A 285 g drone lands on four of these, one under each arm. The user replaces a broken one by hand.

Datum: centre of the socket's mouth under the arm, height 0.

- The socket goes 11 mm straight up. At its mouth it is 9.58 mm across with two flats 8.28 mm apart, facing across the arm; a 45 degree chamfer widens the rim by another 0.4 mm all round. It narrows by 0.6 degrees a side. Its outside is 11.9 mm across at the mouth.
- Above the socket, 4 mm are free below the wires.
- The floor is 55 mm below the mouth. The point of contact lies about 22 mm outward along the arm, for a steady stance.
- Loads at the foot: 24 N upward, or 12 N across the arm.
- It must not turn or drop out in flight.
- Grass, gravel and hard floors.
- 400,000 a year, in a mould with at most two slides.

The sideways load rules: 12 N at 55 mm makes 660 N mm at the socket's mouth, against 24 × 21.7 = 521 N mm from the upward one. A long shank should take that, not a clip. Mine fills the socket's full 11 mm with 0.08 mm of play, and its flats stop the leg from turning. Two barbs, 0.3 mm high, snap out above the socket. They only keep the leg in, and their 25 degree backs let go at a firm pull.

The leg leans out at 23.5 degrees and ends in a round foot, 10 mm across. A collar as wide as the socket blends into the leg, where the moment is large.

Moulded ABS is stiff enough and cheap to replace. A solid leg would sink and cool slowly, so one slide along the leg's axis cores out leg and shank together. It leaves walls of about 1.5 mm at the top of the leg, and opens the shank's inboard side above a closed ring at its root. Strength under both loads is to be tested.

CAD program (build123d, mm):

```python
"""Leg. Origin: the middle of its collar's top."""

import math
from build123d import *

LEAD_IN = 0.3  # chamfer on the shank's tip
LEG_TOP = 55
LEG_SPLAY = 23.5
LEG_D = 8
FOOT_D = 10
LEG_THICK = 7.6
SOCKET_D, SOCKET_TOP, LEG_BLEND = 11.9, 66, 5
SHANK_D = 9.5
SHANK_FLATS = 8.2
SHANK_HOLLOW = (2.65, 2.42)
SHANK_RING = 2.4
SHANK_NOSE = 2
BARB = 0.3
BARB_X, BARB_W, BARB_RAMP = -2.3, 1, 25  # the barbs stand at the free edge of the shank's cheeks, and their backs slope
ON_BASE = (Align.CENTER, Align.CENTER, Align.MIN)
ADD, CUT, KEEP = Mode.ADD, Mode.SUBTRACT, Mode.INTERSECT
CENTRE = [(0, 0)]


def slope(degrees):
    return math.tan(math.radians(degrees))


def post(spots, foot, tip, d, mode=ADD, draft=0.6):
    """Round posts or holes, d across at the height tip and growing by the draft toward the height foot."""
    high, r = abs(tip - foot), d / 2
    wide = r + high * slope(draft)
    with Locations(*[(x, y, min(foot, tip)) for x, y in spots]):
        if draft:
            Cone(*((wide, r) if tip > foot else (r, wide)), high, align=ON_BASE, mode=mode)
        else:
            Cylinder(r, high, align=ON_BASE, mode=mode)


def pad(spots, size, foot, tip, mode=ADD, draft=0.6, r=0):
    """Rectangular ribs or pockets, of that size at the height tip and growing by the draft toward the height foot."""
    grow = abs(tip - foot) * slope(draft)
    with BuildSketch(Plane((0, 0, foot), (1, 0, 0), (0, 0, tip - foot))) as base:
        with Locations(*[(x, y if tip > foot else -y) for x, y in spots]):
            w, h = size[0] + 2 * grow, size[1] + 2 * grow
            RectangleRounded(w, h, r + grow) if r else Rectangle(w, h)
    extrude(base.sketch, abs(tip - foot), taper=draft, mode=mode)


def rise(outline, foot, tip, mode=ADD, draft=0):
    """An outline of the plan, drawn from the height foot to the height tip, narrowing by the draft."""
    faces = [Pos(0, 0, foot) * (f if f.normal_at().Z * (tip - foot) > 0 else -f) for f in outline.faces()]
    extrude(faces, abs(tip - foot), taper=draft, mode=mode)


def two_flats(d, flats):
    with BuildSketch() as outline:
        Circle(d / 2)
        Rectangle(d + 1, flats, mode=KEEP)
    return outline.sketch


def shank_outline(grow=0.0):
    """A leg's shank at its root; the flats keep the leg from turning."""
    return two_flats(SHANK_D + grow, SHANK_FLATS + grow)


LEG_L = (LEG_TOP - FOOT_D / 2) / math.cos(math.radians(LEG_SPLAY))
LEG_AXIS = Rot(0, 180 - LEG_SPLAY, 0)


def leg_hollow(reach):
    """The hollow of a leg, to reach over its collar. It runs on along the leg's axis, and so opens the shank's inboard side above the ring at its root."""
    radius, start, (back, half) = lambda at: 2.38 - at * slope(0.52), -1.2 * reach, SHANK_HOLLOW
    with BuildPart() as hollow:
        with BuildSketch(mode=Mode.PRIVATE) as channel:
            with Locations((back - reach, 0)):
                SlotOverall(2 * reach, 2 * half)
        rise(channel.sketch, 0, reach, draft=-0.7)
        with BuildSketch(Plane.XZ):
            ledge = -SHANK_RING * slope(LEG_SPLAY)
            Polygon((0, 0), (ledge, SHANK_RING), (-3 * reach, SHANK_RING), (-3 * reach, 0), align=None)
        extrude(amount=SHANK_D, both=True, mode=CUT)
        add(LEG_AXIS * Pos(0, 0, start) * Solid.make_cone(radius(start), radius(LEG_L + 0.5), LEG_L + 0.5 - start))
    return hollow.part


high = SOCKET_TOP - LEG_TOP + 0.05
cheek, tip = SHANK_FLATS / 2 - high * slope(0.6), high + SHANK_NOSE
foot = (LEG_AXIS * Pos(0, 0, LEG_L)).position
with BuildPart() as shank:
    rise(shank_outline(), 0, tip, draft=0.6)
    chamfer(shank.edges().group_by(Axis.Z)[-1], LEAD_IN)
    rise(shank_outline(0.7), 0, 0.45, draft=45)
    # The shank takes the landing's moment all round its socket; two barbs on its open side only keep it in, and let go at a firm pull
    with BuildSketch(Plane.YZ.offset(BARB_X)):
        crest = high + BARB / slope(BARB_RAMP)
        Polygon((0, high), (cheek, high), (cheek + BARB, crest), (cheek + BARB, crest + 0.2), (cheek - 0.1, tip - 0.4), (0, tip - 0.4), align=None)
        mirror(about=Plane.YZ)
    extrude(amount=BARB_W)
with BuildPart() as leg:
    with BuildSketch(Plane.XZ):
        with BuildLine():
            side = Polyline((0, LEG_L + FOOT_D / 2), (0, -4), (LEG_D / 2 - 0.1, -4), (FOOT_D / 2, LEG_L))
            RadiusArc(side @ 1, side @ 0, -FOOT_D / 2)
        make_face()
    add(LEG_AXIS * revolve(axis=Axis.Z, mode=Mode.PRIVATE))
    pad(CENTRE, (80, LEG_THICK + 0.2), -LEG_TOP - 1, -0.5, KEEP, 0)
    post(CENTRE, -0.8, 0, SOCKET_D, draft=0)
    # The collar blends into the leg
    with BuildSketch(Plane.XY.offset(-0.8)):
        Circle(SOCKET_D / 2)
    with BuildSketch(Plane.XY.offset(-LEG_BLEND)):
        with Locations((LEG_BLEND * slope(LEG_SPLAY), 0)):
            Circle(LEG_THICK / 2 - 0.2)
    loft()
    add(shank.part)
    add(leg_hollow(tip + 1), mode=CUT)
    for hand in (1, -1):
        with BuildSketch(Plane.XZ.offset(hand * (LEG_THICK / 2 + 0.1))):
            with Locations((foot.X, foot.Z + 0.3)):
                Circle(3.9)
                Circle(3.2, mode=CUT)
        extrude(amount=0.6, both=True, mode=CUT)

result = leg.part
```
